Two small motors in a robot's forearm, one facing each flank, drive the wrist through toothed belts and need ±1.5 mm of belt adjustment on this part. Each motor has a 40 mm square flange, a pilot 30 across and 2.5 high, and two 3.4 mm holes on one diagonal, 46 apart, with M3 × 8 screws from behind through its 5 mm flange. The forearm has two M4 threads for each: one 28 mm ahead of the shaft at its height, the other 28 mm behind and 7.5 lower, so the flanks are mirror images. The belt leaves forward, rising up to 9°, with 21 mm free between its strands; its edge runs 4.4 mm above the mounting face, and it pulls with about 100 N. Together that is 8,000 a year.

Mirrored flanks would normally mean two parts. A flat plate avoids that: turned over, its slots match the other side. The motor's two holes then fall on the other diagonal, so the plate has all four M3 threads and uses two at a time.

Thickness is boxed in. The belt's edge runs 4.4 above the face, and 3 mm leaves 1.4 of air. It also gives M3 one diameter of thread, and an M3 × 8 through the 5 mm flange ends flush. At that thickness the threads want steel, hence S235.

The slots are 4.5 wide with 3 between centres, along the belt. The front screw's 7 mm head stands between the strands, with more than 2 mm to the nearer one even at 9°.

The 30.4 hole clears the pilot. The pieces are laser-cut, tapped and zinc plated; no die is needed for so simple an outline.

The model, in FreeCAD:

```python
"""Wrist motor plate, drawn as it lies on the right flank (J6): the motor's shaft is at the origin, x is up, y to the rear, and the forearm's mounting face is z = 0. For the left flank (J5) it is turned over."""

import FreeCAD as App
import Part
from FreeCAD import Vector
from math import cos, radians, sin


def polar(r, angle):
    return r * cos(radians(angle)), r * sin(radians(angle))


MOTOR_PILOT_D = 30
WRIST_PLATE = 3
REAR_SLOT_DROP = 7.5
SLOT = 3
WRIST_PLATE_SCREWS = [(-REAR_SLOT_DROP, 28), (0, -28)]  # the front one stands between the belt's strands
CLEARANCE = {3: 3.4, 4: 4.5, 5: 5.5, 6: 6.6, 10: 11}


def slot(x, y, length, d, height):
    """A slot along y, its length taken between the centres of its ends."""
    r, h = d / 2, length / 2
    a, b = Vector(x + r, y - h, 0), Vector(x + r, y + h, 0)
    c, e = Vector(x - r, y + h, 0), Vector(x - r, y - h, 0)
    wire = Part.Wire([
        Part.LineSegment(a, b).toShape(),
        Part.Arc(b, Vector(x, y + h + r, 0), c).toShape(),
        Part.LineSegment(c, e).toShape(),
        Part.Arc(e, Vector(x, y - h - r, 0), a).toShape(),
    ])
    return Part.Face(wire).extrude(Vector(0, 0, height))


WRIST_PLATE_OUTLINE = [(15, -15), (15, 15), (-REAR_SLOT_DROP, 29), (-15, 15), (-15, -15), (0, -29)]
CORNER_RADIUS = 6
BOLT_COUNT, BOLT_SIZE, BOLT_CIRCLE = 4, 3, 46  # the plate takes its motor on either face
BOLT_TURN = 0.5  # the first one stands at this share of a division
bolt_spots = [polar(BOLT_CIRCLE / 2, 360 * (k + BOLT_TURN) / BOLT_COUNT) for k in range(BOLT_COUNT)]
thickness = WRIST_PLATE
holes = [([(0, 0)], MOTOR_PILOT_D + 0.4), (bolt_spots, BOLT_SIZE)]
slots = WRIST_PLATE_SCREWS

points = [Vector(x, y, 0) for x, y in WRIST_PLATE_OUTLINE]
outline = Part.Face(Part.makePolygon(points + points[:1])).makeOffset2D(CORNER_RADIUS)
sheet = outline.extrude(Vector(0, 0, thickness))

for spots, d in holes:
    for x, y in spots:
        sheet = sheet.cut(Part.makeCylinder(d / 2, thickness, Vector(x, y, 0)))
for x, y in slots:
    sheet = sheet.cut(slot(x, y, SLOT, CLEARANCE[4], thickness))

result = sheet
Part.show(result)
```
